- Gives the balancing machine metal to drill away at each end of a magnet rotor that turns at up to 6000 rpm.
- Datum: the end face of the rotor's steel sleeve, on the shaft axis.
- Shaft: 10.52 mm across, steel; the ring must keep its grip up to 120 °C.
- Sleeve: 16.8 mm across. Round it lies a radially magnetised ring magnet, 21.8 mm across, which ends 0.15 mm short of the datum.
- At the front end, a collar on the shaft faces the sleeve at a distance of 2.6 mm; the ring fills this space.
- Stator bore round it: 22.8 mm; it must run free.
- Two go on each rotor, 200,000 a year.

Steel here would bridge the magnet's outside to the sleeve and short part of its flux. The ring is therefore brass, C360, which also turns and drills cleanly.

Brass grows more than the steel shaft, and that sets the fit. Over 100 K the bore gains about 9 × 10⁻⁶ × 100 × 10.5 = 0.01 mm on the shaft. The bore is 10.49 mm, 0.03 mm tight when cold, so 0.02 mm is left at 120 °C.

The outside is 21.8 mm, level with the magnet: material far out counts most in balancing, and 0.5 mm still remains to the stator all round. The length of 2.6 mm fills the space between collar and sleeve. All edges have 0.3 mm chamfers, which lead the ring onto the shaft.

The model, in OpenSCAD:

```openscad
// Balance ring.

$fn = 96;

LEAD_IN = 0.3;
BALANCE_FIT = 0.01;  // the brass rings are so much tighter than the steel sleeve, whose bore is SEAT_D: they outgrow the shaft by as much at 120 C
SEAT_D = 10.5;
BALANCE_D = 21.8;
BALANCE_T = 2.6;
outside = BALANCE_D;
bore = SEAT_D - BALANCE_FIT;
length = BALANCE_T;
lead_in = LEAD_IN;

module ring(outside, bore, length, lead_in) {
    rotate_extrude()
        polygon([
            [bore / 2 + lead_in, 0],
            [outside / 2 - lead_in, 0],
            [outside / 2, lead_in],
            [outside / 2, length - lead_in],
            [outside / 2 - lead_in, length],
            [bore / 2 + lead_in, length],
            [bore / 2, length - lead_in],
            [bore / 2, lead_in]
        ]);
}

ring(outside, bore, length, lead_in);
```
